This part joins a servo motor to its gearbox and holds the rotor's front bearing. Zero is the gearbox's mounting face; plus is toward the motor; x and y are from the rotor's axis.

- Gearbox: 38 mm bore; four M6 threads on a 110 mm circle at 45°. An output ring leaves 71 mm from the axis toward +x. Between them the intermediate shaft's 47 mm bore, closed by a cap, opens in the face 46 mm from the axis.
- Shaft seal 25 x 32 x 6, at -13 to -7, with oil in front of it.
- Bearing 6005 (47 x 12) at 4 to 16. It locates the rotor: 2.7 kN radial, 0.5 kN axial.
- Brake: 74 mm across, from 24 to 63.5, with four M4 threads on a 65 mm circle at 0° and a 4 mm pin at 45°. It arrives on the rotor and is screwed from the gearbox side, with a 7 mm bonded seal under each head. Its 47 mm nose enters the bearing's seat and clamps the outer ring over a 0.5 mm shim, so its face must stay clear of the floor, by 0.5 mm.
- Motor body: joint at 73, with an 83.9 mm spigot 4 mm long and a 1.5 mm O-ring. Four M4 tie screws at (±23.5, ±38.5).
- IP54; about 115 °C. 5,000 a year.

Seal, bearing, brake and body must share one axis, so they sit in one piece whose bores are turned. Its pockets and ribs make it a die casting in A380.

A 38 mm spigot with an O-ring groove centres it in the gearbox. Behind the seal the bore is 30 mm, then 36 mm to clear the shaft's circlip, which leaves a shoulder for the bearing's outer ring. The brake's nose holds the ring from the other side.

Four pockets open toward the gearbox and core out the flange, down to a floor 3.5 mm thick. The brake's screws enter through these pockets, since the rotor fills the other side. Their holes lead into the motor, so bonded seals under the heads keep water out. A blind hole takes the brake's pin, so no way in for water opens there.

The M6 heads sit in wells outside the round body, 7 mm from the mounting face. The outside carries eight ribs; those with tie screws are tapped 13 mm deep, and all are cored to avoid thick metal.

The walls are thinnest round the 84 mm joint bore: 1.5 mm at the flats, and 1 mm beside the holes in the ribs. The body's spigot fills it there.

The part in build123d (millimetres):

```python
"""Front shield, about the rotor's axis. z runs toward the motor, and the mounting face, the brief's zero, lies at z = 126."""

import functools
import math
from collections import namedtuple
from build123d import *

MID_X, MOTOR_X = -76, -122      # intermediate and motor axis
Gear = namedtuple("Gear", "module teeth helix shift start end ridge fall", defaults=(0, 0))
HELIX_1 = math.degrees(math.acos(1.0 * (15 + 74) / 2 / (MID_X - MOTOR_X)))
PINION_1 = Gear(1.0, 15, -HELIX_1, 0.3, 80, 101, ridge=82.5, fall=0.0025)     # on the motor
Ring = namedtuple("Ring", "bore outer width")
FRONT_BEARING = Ring(25, 47, 12)
MOTOR_SEAL = Ring(25, 32, 6)
MOTOR_FACE, SPIGOT_D, FLANGE_R, FLANGE_BOLT_R, FLANGE_BOSS_R = 126, 38, 59, 55, 8.5
DIE_STOCK = 0.6
BODY_HALF, BODY_R, RIB_R, RIB_AT = 43.5, 45.5, 5, 23.5
TIE_SCREWS = [(a * RIB_AT, b * (BODY_HALF - RIB_R)) for a in (-1, 1) for b in (-1, 1)]
CAP_SCREWS = [(y, x) for x, y in TIE_SCREWS]
FLANGE_PARTING = 143
FLANGE_BACK = 151
BODY_Z = (199, 261)
PAD_W, PAD_R = 21, 66
LOBE_R, LOBE_ANGLE = 67, 43                             # the flange is wider over the intermediate bore
TAG_X, TAG_TOP, TAG_Z = (15.5, 29), 59, (139, 169)       # raised block on the rib at +x, -y
NOSE_Z, SPIGOT_Z, SPIGOT_GROOVE = PINION_1.end, 113, (34.8, 121, 2.65)      # groove of a 34.5 x 2 O-ring: root, place, width
NECK_D, CLIP_ROOM = 30, (36, 128.2)     # behind the seal; round the shaft's circlip: diameter, floor
FRONT_BEARING_Z = 130
FLANGE_WALL, FLANGE_FLOOR, HUB_R, FLANGE_SEAT = 4.5, 146, 27, 133
RIB_CORE_D, RIB_CORE_END, TAG_CORE, PIN_DRAFT = 7, 181, (22.8, -47.5), 1.5
BRAKE_Z = 150
BRAKE_BOLT_R = 32.5
BRAKE_FLOOR = BRAKE_Z - 0.5
BRAKE_PIN, BRAKE_PIN_ANGLE = (4, 4.5), 45       # clocks the magnet to its screws
JOINT_D = 84
JOINT_L = 4
SQUEEZED = 1.2
TIE_THREAD = 13
STATOR_D = 80
PITCH = {3: 0.5, 4: 0.7, 6: 1.0, 10: 1.5}
TAP_DRILL = {3: 2.5, 4: 3.3, 6: 5.0, 10: 8.5}
CLEARANCE = {3: 3.4, 4: 4.5, 6: 6.6}
COUNTERBORE = {4: 7.5, 6: 11}


def polar(radius, angle):
    return radius * math.cos(math.radians(angle)), radius * math.sin(math.radians(angle))


def circle_of(radius, count, first=0, centre_x=0):
    return [(centre_x + x, y) for x, y in (polar(radius, first + 360 * k / count) for k in range(count))]


def rise(length, angle):
    return length * math.tan(math.radians(angle))


def half_section(points):
    """The (radius, z) outline of a round piece."""
    with BuildSketch(Plane.XZ) as section:
        with BuildLine():
            Polyline(*points, close=True)
        make_face()
    return section.sketch


def tapered(outline, length, angle):
    """A prism on the outline that narrows away from it."""
    plane = Plane(origin=(0, 0, outline.vertices()[0].Z), z_dir=(0, 0, math.copysign(1, length)))
    with BuildPart() as prism:
        extrude(outline, abs(length), dir=plane.z_dir)
        draft(prism.faces().filter_by(Plane.XY, reverse=True), plane, angle)
    return prism.part


def drill_depth(size, thread):
    return thread + 3 * PITCH[size]


@functools.cache
def tapped_hole(size, thread):
    """A blind tapped hole that runs down from z = 0."""
    core, depth = TAP_DRILL[size] / 2, drill_depth(size, thread)
    with BuildPart() as hole:
        revolve(half_section([(0, 3), (size / 2, 3), (size / 2, -thread), (core, -thread), (core, -depth), (0, -depth - rise(core, 20))]), Axis.Z)
    return hole.part


FLANGE_BOLTS = circle_of(FLANGE_BOLT_R, 4, 45)


def sector(radius, half_angle):
    with BuildSketch() as outline:
        with BuildLine():
            Polyline(polar(radius, half_angle), (0, 0), polar(radius, -half_angle))
            ThreePointArc(polar(radius, -half_angle), (radius, 0), polar(radius, half_angle))
        make_face()
        fillet(outline.vertices().filter_by(lambda v: v.X > 1), 2)
    return outline.sketch


def flange_outline(z, grow=0, pads=True):
    """The motor's flange: a disc with four screw bosses, three pads and a lobe."""
    with BuildSketch(Plane.XY.offset(z)) as outline:
        Circle(FLANGE_R + grow)
        with Locations(*FLANGE_BOLTS):
            Circle(FLANGE_BOSS_R + grow)
        if pads:
            RectangleRounded(2 * PAD_R, PAD_W, 2)
            RectangleRounded(PAD_W, 2 * PAD_R, 2)
            add(sector(LOBE_R, LOBE_ANGLE))
        fillet(outline.vertices().filter_by(lambda v: math.hypot(v.X, v.Y) < FLANGE_R + grow + 0.1), 2.5)
    return outline.sketch


def motor_outline(z, grow=0):
    """A round body with four flats and eight ribs; its corners are left free for the flange screws."""
    half = BODY_HALF + grow
    with BuildSketch(Plane.XY.offset(z)) as outline:
        Circle(BODY_R + grow)
        Rectangle(2 * half, 2 * half, mode=Mode.INTERSECT)
        for turn, places in ((90, [(-RIB_AT, 0), (RIB_AT, 0)]), (0, [(0, -RIB_AT), (0, RIB_AT)])):
            with Locations(*places):
                SlotOverall(2 * half, 2 * (RIB_R + grow), rotation=turn)
        fillet(outline.vertices().filter_by(lambda v: abs(math.hypot(v.X, v.Y) - BODY_R - grow) < 0.01 and min(abs(v.X), abs(v.Y)) > RIB_AT - RIB_R - 3), 1.5)
    return outline.sketch


def core_pins(outlines, z, length):
    """Tapered pins of the die that take the metal out of thick places."""
    return [tapered(Pos(0, 0, z) * face, length, PIN_DRAFT) for face in outlines.faces()]


def circles_at(places, d):
    with BuildSketch() as circles:
        with Locations(*places):
            Circle(d / 2)
    return circles.sketch


BRAKE_BOLTS, BRAKE_PIN_AT = circle_of(BRAKE_BOLT_R, 4), polar(BRAKE_BOLT_R, BRAKE_PIN_ANGLE)


def flange_pockets():
    """Four pockets that core the flange out between hub, rim and screw bosses."""
    with BuildSketch(Plane.XY.offset(MOTOR_FACE - DIE_STOCK)) as pockets:
        Circle(FLANGE_R - FLANGE_WALL)
        Rectangle(2 * (PAD_R - FLANGE_WALL), PAD_W - 2 * FLANGE_WALL)
        Rectangle(PAD_W - 2 * FLANGE_WALL, 2 * (PAD_R - FLANGE_WALL))
        add(sector(LOBE_R - FLANGE_WALL + 1, LOBE_ANGLE - 5))
        Circle(HUB_R, mode=Mode.SUBTRACT)
        for turn in (45, -45):
            Rectangle(2 * PAD_R, FLANGE_WALL - 1, rotation=turn, mode=Mode.SUBTRACT)
        with Locations(*FLANGE_BOLTS):
            Circle(FLANGE_BOSS_R, mode=Mode.SUBTRACT)
        corners = pockets.vertices().filter_by(lambda v: v.X < 0 or math.hypot(v.X, v.Y) < PAD_R - 5 or abs(v.Y) > FLANGE_R)
        fillet(corners, 2.5)
    return pockets.sketch


def front_shield_bore():
    """The inside of the front shield from its nose to its back."""
    seal_r, seat_r, room_r, back = MOTOR_SEAL.outer / 2, FRONT_BEARING.outer / 2, CLIP_ROOM[0] / 2, BODY_Z[0]
    seal_end, floor = SPIGOT_Z + MOTOR_SEAL.width, back - JOINT_L - SQUEEZED
    return [(seal_r + 0.5, SPIGOT_Z), (seal_r, SPIGOT_Z + 0.5), (seal_r, seal_end), (NECK_D / 2, seal_end), (NECK_D / 2, CLIP_ROOM[1]),
            (room_r, CLIP_ROOM[1]), (room_r, FRONT_BEARING_Z), (seat_r, FRONT_BEARING_Z), (seat_r, BRAKE_FLOOR - 1), (seat_r + 1, BRAKE_FLOOR),
            (STATOR_D / 2, BRAKE_FLOOR), (STATOR_D / 2, floor), (JOINT_D / 2, floor), (JOINT_D / 2, back - 0.5), (JOINT_D / 2 + 0.5, back)]


def raised_block():
    """On the rib at +x, -y; its rounded end lies on the flange."""
    width, middle = TAG_X[1] - TAG_X[0], sum(TAG_X) / 2
    with BuildSketch(Plane.XY.offset(FLANGE_PARTING)) as section:
        with Locations((middle, -TAG_TOP)):
            RectangleRounded(width, TAG_TOP - BODY_HALF + RIB_R, 1.5, align=(Align.CENTER, Align.MIN))
    with BuildPart() as block:
        for end in TAG_Z:
            add(tapered(section.sketch, end - FLANGE_PARTING, 1.2))
        with BuildSketch(Plane.XZ):
            with Locations((middle, TAG_Z[0] + 0.2)):
                RectangleRounded(width + 2, 2 * (TAG_Z[1] - TAG_Z[0]), 6, align=(Align.CENTER, Align.MIN))
        extrude(amount=2 * TAG_TOP, mode=Mode.INTERSECT)
    return block.part


@functools.cache
def front_shield_casting():
    s, back = DIE_STOCK, BODY_Z[0] + DIE_STOCK
    lean = lambda length: rise(length, 1.4)
    with BuildPart() as shield:
        add(tapered(flange_outline(FLANGE_PARTING), MOTOR_FACE - s - FLANGE_PARTING, 1.2))
        add(tapered(flange_outline(FLANGE_PARTING), FLANGE_BACK - FLANGE_PARTING, 2))
        fillet(shield.faces().sort_by(Axis.Z)[-1].edges(), 1)
        add(tapered(motor_outline(FLANGE_BACK - 1, rise(back - FLANGE_BACK, 0.7)), back - FLANGE_BACK + 1, 0.7))
        add(raised_block())
        with Locations((0, 0, SPIGOT_Z - s)):
            Cone(SPIGOT_D / 2 + s, SPIGOT_D / 2 + s + 0.4, MOTOR_FACE - SPIGOT_Z + 1, align=(Align.CENTER, Align.CENTER, Align.MIN))
        for pocket in flange_pockets().faces():
            with BuildPart(mode=Mode.SUBTRACT) as core:
                add(tapered(pocket, FLANGE_FLOOR - MOTOR_FACE + s, 2.2))
                fillet(core.faces().sort_by(Axis.Z)[-1].edges(), 0.8)
        # the ribs are cored from both ends, the block from the front
        add(core_pins(circles_at(TIE_SCREWS + CAP_SCREWS, RIB_CORE_D), FLANGE_FLOOR - 1, RIB_CORE_END - FLANGE_FLOOR + 1), mode=Mode.SUBTRACT)
        add(core_pins(circles_at([TAG_CORE], RIB_CORE_D), MOTOR_FACE - s, TAG_Z[1] - 3 - MOTOR_FACE + s), mode=Mode.SUBTRACT)
        add(core_pins(circles_at(CAP_SCREWS, RIB_CORE_D - 2.8), back, RIB_CORE_END + 3 - back), mode=Mode.SUBTRACT)
        add(core_pins(circles_at(TIE_SCREWS, TAP_DRILL[4] - 0.4), back, -TIE_THREAD), mode=Mode.SUBTRACT)
        # cored bore, and the wells for the flange screws' heads
        neck, seat, room = NECK_D / 2 - s, FRONT_BEARING.outer / 2 - s, STATOR_D / 2 - s
        revolve(half_section([(0, SPIGOT_Z - s), (neck - 0.7, SPIGOT_Z - s), (neck, CLIP_ROOM[1] + s), (CLIP_ROOM[0] / 2 - s - 0.2, CLIP_ROOM[1] + s),
                              (CLIP_ROOM[0] / 2 - s, FRONT_BEARING_Z + s), (seat - 0.8, FRONT_BEARING_Z + s), (seat, BRAKE_FLOOR + s),
                              (room - lean(back - BRAKE_Z), BRAKE_FLOOR + s), (room, back), (0, back)]), Axis.Z, mode=Mode.SUBTRACT)
        # blind hole for the brake's pin, in a low boss under the floor
        with Locations((*BRAKE_PIN_AT, BRAKE_FLOOR - BRAKE_PIN[1] - 0.5)):
            with Locations((0, 0, -2)):
                Cone(BRAKE_PIN[0] - 0.2, BRAKE_PIN[0], BRAKE_PIN[1], align=(Align.CENTER, Align.CENTER, Align.MIN))
            Cone(BRAKE_PIN[0] / 2 + 0.05, BRAKE_PIN[0] / 2 + 0.45, BRAKE_PIN[1] + 1.5, align=(Align.CENTER, Align.CENTER, Align.MIN), mode=Mode.SUBTRACT)
        with Locations(*[(x, y, FLANGE_SEAT) for x, y in FLANGE_BOLTS]):
            length = FLANGE_BACK - FLANGE_SEAT
            Cone(COUNTERBORE[6] / 2, COUNTERBORE[6] / 2 + rise(length, 2.3), length, align=(Align.CENTER, Align.CENTER, Align.MIN), mode=Mode.SUBTRACT)
    return shield.part


def spigot_skin():
    root, groove_z, width = SPIGOT_GROOVE
    r = SPIGOT_D / 2 - 0.015
    return [(r - 0.5, SPIGOT_Z), (r, SPIGOT_Z + 0.5), (r, groove_z), (root / 2, groove_z), (root / 2, groove_z + width), (r, groove_z + width), (r, MOTOR_FACE)]


with BuildPart() as shield:
    add(front_shield_casting())
    revolve(half_section([(0, SPIGOT_Z), *spigot_skin(), (2 * PAD_R, MOTOR_FACE), (2 * PAD_R, NOSE_Z), (0, NOSE_Z)]), Axis.Z, mode=Mode.SUBTRACT)
    split(bisect_by=Plane.XY.offset(BODY_Z[0]), keep=Keep.BOTTOM)
    revolve(half_section([(0, SPIGOT_Z), *front_shield_bore(), (0, BODY_Z[0])]), Axis.Z, mode=Mode.SUBTRACT)
    with Locations(*[(x, y, FLANGE_SEAT) for x, y in FLANGE_BOLTS]):
        Hole(CLEARANCE[6] / 2, 10)
    with Locations(*[(x, y, BRAKE_Z) for x, y in BRAKE_BOLTS]):
        Hole(CLEARANCE[4] / 2, 5)
    with Locations(*[(x, y, BODY_Z[0]) for x, y in TIE_SCREWS]):
        add(tapped_hole(4, TIE_THREAD), mode=Mode.SUBTRACT)

result = shield.part
```
